- Roll control surface at the trailing edge of a UAV's left wing. 60 a year.
- Datum: the hinge line; x along it from the control horn, inboard positive; y aft.
- Opening: x = -440 to +432.5. A spar face stands at y = -1.
- The wing's faces lie 8.2 mm each side of the hinge line there and close in a straight wedge to 0.8 mm at y = 55. The surface continues them.
- Four bought hinge points at x = ±130 and ±380, each with a round shank 4.5 mm across that reaches 20 mm aft.
- The horn is a plate 3.04 mm thick, from x = 3 to 6, with a foot 20 mm long between y = 12 and 32. It enters from below.
- Travel ±20°. Peak drive torque 2.5 N m; air load about 0.3 N m at cruise.
- Sun and rain. Weight behind the hinge should stay low.

A long straight wedge with one section from end to end is a sawing job. I take tapered cedar strip, saw it to section and paint it. A hollow surface would need ribs, skins and blocks for hinges and horn. At 470 mm² x 867 mm and 0.37 g/cm³, solid cedar weighs only about 150 g.

It is 15.6 mm thick just behind the hinge and 1.6 mm at the trailing edge. The nose is bevelled over its first 3 mm, down to a 3 mm land. At 20° the bevel's corner still stands about 1.3 mm off the spar face. The surface would only touch at about 30°, so the bevel also acts as a last stop.

Four holes of 4.6 mm, reaching 23 mm behind the hinge line, take the hinge shanks with room for glue, and 2.8 mm of wood remains beside them at their ends. The horn's slot is 3.2 mm wide. Its floor runs parallel to the far face, so about 4 mm of wood is left under it all along.

CAD program (FreeCAD, mm):

```python
"""Port aileron. The origin lies on the hinge line at the horn: x inboard, y aft and z down, so the horn's slot opens on the underside."""

import math
import FreeCAD as App
import Part
from FreeCAD import Vector

EDGE = 0.8
FLAP_CHORD, FLAP_SLOPE, FLAP_BEVEL, FLAP_LAND = 55, 0.135, 3.2, (0.5, 1.5)
HINGE_D = 4.5
HINGE_REACH = 20
HINGES = (-380, -130, 130, 380)
HORN_T = 3.04
HORN_TANG = (12, 32, -1)
BALL_HALF = 3
Y = Vector(0, 1, 0)

FLAP_FACE = [FLAP_LAND, (FLAP_BEVEL, EDGE + FLAP_SLOPE * (FLAP_CHORD - FLAP_BEVEL)), (FLAP_CHORD, EDGE)]
FLAP_SECTION = FLAP_FACE + [(y, -h) for y, h in FLAP_FACE[::-1]]
HORN_SLOT = 3.175

FLAP_WEDGE = math.degrees(math.atan(FLAP_SLOPE))


def horn_slot_frame():
    """The floor of the horn's slot, which lies parallel to the surface's far face."""
    floor = Vector(BALL_HALF + HORN_T / 2, sum(HORN_TANG[:2]) / 2, HORN_TANG[2])
    return App.Placement(floor, App.Rotation(Vector(1, 0, 0), FLAP_WEDGE))


start, end = -436, 431
points = [Vector(start, y, z) for y, z in FLAP_SECTION]
section = Part.Face(Part.makePolygon(points + points[:1]))
piece = section.extrude(Vector(end - start, 0, 0))

r = HORN_SLOT / 2
half = (HORN_TANG[1] - HORN_TANG[0] + 0.4) / 2
outline = Part.Wire([
    Part.LineSegment(Vector(r, -half, 0), Vector(r, half, 0)).toShape(),
    Part.Arc(Vector(r, half, 0), Vector(0, half + r, 0), Vector(-r, half, 0)).toShape(),
    Part.LineSegment(Vector(-r, half, 0), Vector(-r, -half, 0)).toShape(),
    Part.Arc(Vector(-r, -half, 0), Vector(0, -half - r, 0), Vector(r, -half, 0)).toShape(),
])
slot = Part.Face(outline).extrude(Vector(0, 0, 12))
slot.Placement = horn_slot_frame()
piece = piece.cut(slot)

for x in HINGES:
    piece = piece.cut(Part.makeCylinder((HINGE_D + 0.1) / 2, HINGE_REACH + 3, Vector(x, 0, 0), Y))

result = piece
Part.show(result)
```
